Four of these tie the two side rails of a drone's frame together, 800 a year. The rails' inner faces are 290 mm apart and 45 mm high, and two M4 screws come through each rail at 14 mm above and below the member's middle. Battery cages bolt to three of the members, to one on both faces and to two on one face, with M4 bolts at 97 mm either side of the centre and 12 mm above and below it; the gap between neighbouring cages is 8 mm. At full thrust without a hose the batteries pull down on one member with 300 N, and it gets wet. At the two end members the same end screws also hold the landing legs, whose feet stand 92.5 mm outside the rails' middles; the drone weighs 37 kg.

An 8 mm gap between cages suggests a plate on edge, and 8 mm is also enough for an M4 thread in the end, with 2 mm of metal on each side of it. So the member is laser-cut from 6061-T6 plate, 290 x 45 mm, with its ends tapped 16 mm deep in a jig and the whole anodised.

Strength isn't the limit. Between the cage bolts the moment is 150 N x 48 mm = 7.2 N m, which gives 3.4 MPa even through the largest slot. The legs bend the end members more: 91 N on each foot x 92.5 mm = 8.4 N m, or 4.0 MPa, and 12 MPa in a landing at three times the drone's weight, still far below the 240 MPa at which 6061-T6 yields. That leaves room to lighten it. Three slots of 46 x 27 mm and two of 14 x 14 mm take out 30% of the plate.

The small slots lie between the end threads and stay 5 mm clear of them. All slots have 6 mm corners. The same piece serves in all four places, so there is one drawing and one jig.

The model, in OpenSCAD:

```openscad
// Cross member, drawn lying flat: x runs along it from its middle, y is up, and z = 0 is its rear face.

$fn = 96;
eps = 0.01;

SIDES = [1, -1];
PITCH = 0.7;  // M4
CLEAR = 4.5;  // M4
ARM_Z = 556;  // height of the member's middle above the ground
BOX = 45;
RAIL_W = 25;
RAIL_X = 157.5;
BEAM_T = 8;
BEAM_L = 2 * RAIL_X - RAIL_W;
BEAM_SCREW_Z = [14, -14];
BEAM_THREAD = 16;
BEAM_SLOTS = [[-58, 46, 27], [0, 46, 27], [58, 46, 27], [-121, 14, 14], [121, 14, 14]];  // middle, length, height
CAGE_BOLT_X = 97;
CAGE_BOLT_Z = [ARM_Z - 12, ARM_Z + 12];

// A hole down from a face at z = 0.
module drill(d, depth) {
    translate([0, 0, -depth])
        cylinder(d = d, h = depth + eps);
}

// A tapped hole, drilled three pitches deeper than its thread.
module tap_blind(d, pitch, depth) {
    drill(d, depth);
    drill(d - pitch, depth + 3 * pitch);
}

module rounded_rectangle(length, height, r) {
    offset(r = r)
        square([length - 2 * r, height - 2 * r], center = true);
}

difference() {
    linear_extrude(BEAM_T)
        difference() {
            square([BEAM_L, BOX], center = true);
            for (slot = BEAM_SLOTS)
                translate([slot[0], 0])
                    rounded_rectangle(slot[1], slot[2], 6);
        }

    for (s = SIDES, z = CAGE_BOLT_Z)
        translate([s * CAGE_BOLT_X, z - ARM_Z, BEAM_T])
            drill(CLEAR, BEAM_T + eps);

    for (s = SIDES, z = BEAM_SCREW_Z)
        translate([s * BEAM_L / 2, z, BEAM_T / 2])
            rotate([0, s * 90, 0])
                tap_blind(4, PITCH, BEAM_THREAD);
}
```
